Under a belt housing, this part keeps fingers and dirt out of the belt's front half and carries a gas-tube union and an earthing brush; positions are x right, y back from the spindle axis. The spindle's 60 mm neck turns through its plane between a 76 mm flange below and a 63 mm flange above, and both stay in place when the part is fitted. The housing's underside offers M3 threads at (−29, −54) and (0, −83); a strut block hangs below with M3 screws at (30, −50.5) and (30, −57) and 2 mm dowels at (30, −46) and (26.3, −66.3), all passing through; the 16 mm union with 19 mm nuts stands at (30, −88) and the brush's post, held by an M4 screw, at (10.61, −61.75), for 150 heads a year.

Since both spindle flanges stay on, the cover can't be a closed ring. It ends at the spindle's middle in an open half-circle of 31 mm radius, so it slides in from the front and stands 1 mm clear of the neck.

It is a flat laser cutting in 3 mm stainless sheet, with no bends and no tool to pay for. The front follows the housing's outline. An ear of 12 mm radius grows out round the union, enough for its nuts, and a straight tab covers the strut block's top. The block is clamped through the sheet, so the sheet must be flat and of even thickness there.

Dowels locate the block directly on the housing. The cover therefore has 3.4 mm clearance holes round them and takes no part in the alignment. The rear dowel and its neighbouring screw are only 4.5 mm apart, so they share one slot.

The model, in build123d:

```python
"""Belt cover."""

import math
from build123d import *

CLEAR = {2.5: 2.9, 3: 3.4, 4: 4.5, 5: 5.5, 6: 6.6, 8: 9}
FLANGE_D = 76
NECK_D = 60
HOUSING_W, BULGE_D, WAIST_R, MOTOR_Y = 66, 85, 11, -54
BELT_COVER_T, BELT_COVER_R = 3, NECK_D / 2 + 1
BELT_COVER_BOLTS = [(29 * math.sin(math.radians(a)), MOTOR_Y - 29 * math.cos(math.radians(a))) for a in (-90, 0)]  # on the right the strut block's screws hold it
LEAF_ANGLE = 36
LEAF_BEND = 15
LEAF_RADIUS = 2
LEAF_T = 0.5
LEAF_LONG = 26
LEAF_SHORT = 26
SHOE_T = 8
BLOCK_L = 18
BLOCK_FRONT = 7
LEAF_AT = Rot(0, 0, -LEAF_ANGLE) * Pos(0, -FLANGE_D / 2 - SHOE_T, 0)
BLOCK_AT = LEAF_AT * Pos(LEAF_LONG, -LEAF_RADIUS - LEAF_T) * Rot(0, 0, -LEAF_BEND) * Pos(LEAF_SHORT - BLOCK_L / 2, LEAF_RADIUS + LEAF_T + BLOCK_FRONT)
POST_AT = (round(BLOCK_AT.position.X, 2), round(BLOCK_AT.position.Y, 2))
STRUT_X = 22
STRUT_T = 5
STRUT_FRONT = -73
STAY_T = 8
STAY_BACK = -36
STAY_SCREWS, STAY_PINS = [(30, -50.5), (30, -57)], [(30, -46), (26.3, -66.3)]  # x and y, into the housing's wall, the pins 1.5 d or more from both its faces
UNION_AT, UNION_D, UNION_EAR = (30, -88), 16, 12


def nose_outline(r, back):
    """Round about the motor, with straight flanks as far as y = back."""
    with BuildSketch() as outline:
        with BuildLine():
            Polyline((-r, MOTOR_Y), (-r, back), (r, back), (r, MOTOR_Y))
            ThreePointArc((r, MOTOR_Y), (0, MOTOR_Y - r), (-r, MOTOR_Y))
        make_face()
    return outline.sketch


def housing_outline():
    with BuildSketch() as outline:
        add(nose_outline(HOUSING_W / 2, 0))
        Circle(BULGE_D / 2)
        fillet([v for v in outline.vertices() if abs(abs(v.X) - HOUSING_W / 2) < 0.01 and MOTOR_Y + 1 < v.Y < 0], WAIST_R)
    return outline.sketch


def belt_cover_outline():
    with BuildSketch() as outline:
        add(housing_outline())
        Rectangle(2 * BULGE_D, BULGE_D, align=(Align.CENTER, Align.MIN), mode=Mode.SUBTRACT)
        Circle(BELT_COVER_R, mode=Mode.SUBTRACT)
        with BuildSketch():
            SlotCenterPoint(((UNION_AT[0] + 10) / 2, (UNION_AT[1] + MOTOR_Y - 12) / 2), UNION_AT, 2 * UNION_EAR)
        with Locations((STRUT_X, STRUT_FRONT - UNION_EAR)):  # over the strut block
            Rectangle(STRUT_T + STAY_T, STAY_BACK - STRUT_FRONT + UNION_EAR, align=Align.MIN)
        with Locations(UNION_AT):
            Circle(UNION_D / 2 + 0.15, mode=Mode.SUBTRACT)
        with Locations(*BELT_COVER_BOLTS, STAY_SCREWS[1], STAY_PINS[1]):
            Circle(CLEAR[3] / 2, mode=Mode.SUBTRACT)
        SlotCenterPoint((Vector(STAY_SCREWS[0]) + Vector(STAY_PINS[0])) / 2, STAY_PINS[0], CLEAR[3], mode=Mode.SUBTRACT)  # the rear dowel and screw share one slot
        with Locations(POST_AT):
            Circle(CLEAR[4] / 2, mode=Mode.SUBTRACT)
    return outline.sketch


with BuildPart() as cover:
    extrude(belt_cover_outline(), BELT_COVER_T)

result = cover.part
```
